We need 12,000 motor shafts a year for a small outrunner that turns a propeller at up to 7,500 rpm. Heights are from the motor's foot.

Two bearings, 4 × 9 × 4 mm, sit at 0 to 4 and 13 to 17 mm. Their inner rings are 5.6 mm across, and the shaft must slide in both. A wave washer on the upper ring needs a 0.7 mm gap and something on the shaft to push against. Below the lower ring come a 0.5 mm brass washer and a DIN 6799 retaining ring, size 3.2, 0.6 mm thick.

The rotor's cap has a 3.97 mm bore from 19.5 to 23.5 mm and must stay fixed to the shaft. The propeller adapter above it centres on the shaft in a 4.02 mm bore, 2.5 mm deep.

Thrust is 15 N upward, and the wave washer adds 5 N. Torque goes from cap to adapter and bypasses the shaft. Nothing may reach more than 2.5 mm below the foot.

Sliding in the bearings and pressing in the cap call for two diameters 0.01 mm apart, so the shaft is turned, hardened and ground from 420 stainless steel.

The lower journal is 3.99 mm and slides in both inner rings, so the wave washer can preload them. The upper end is 4.00 mm, a 0.03 mm press in the cap's bore.

Between them is a collar from 17.7 to 19.5 mm. Its lower face sets the 0.7 mm washer gap, and its upper face stops the cap. At 5.6 mm across it matches the inner ring and cannot rub on the bearing's fixed parts.

The groove is 3.2 mm across and 0.65 mm wide, just under the brass washer. Thrust and wave washer stress it with 20 / 8.0 = 2.5 MPa. The shaft ends at −2.2 mm, which leaves a 1.05 mm land below the ring. At the top it stands 2 mm out of the cap to centre the adapter. Both ends have 0.3 mm chamfers for assembly.

The model, in CadQuery:

```python
"""Shaft."""

import cadquery as cq

boss_top = 17
shaft_d, shaft_z, groove_d, groove_z = 4, (-2.2, 25.5), 3.2, (-1.15, -0.5)  # groove for DIN 6799 3.2
journal_d = shaft_d - 0.01  # h6: slides in both bearings, so that the wave washer preloads them
cap_under = 19.5
inner_ring_d, lead_in = 5.6, 0.3
wave_gap = 0.7
shaft_collar_z = boss_top + wave_gap  # the cap is pressed down to this collar


def make_shaft():
    r, j, g, collar, (low, high) = shaft_d / 2, journal_d / 2, groove_d / 2, inner_ring_d / 2, shaft_z
    journal = [(0, low), (j - lead_in, low), (j, low + lead_in), (j, groove_z[0]), (g, groove_z[0]), (g, groove_z[1]), (j, groove_z[1]), (j, shaft_collar_z)]
    return (
        cq.Workplane("XZ")
        .polyline(journal + [(collar, shaft_collar_z), (collar, cap_under), (r, cap_under), (r, high - lead_in), (r - lead_in, high), (0, high)])
        .close()
        .revolve(360, (0, 0, 0), (0, 1, 0))
    )


result = make_shaft()
```
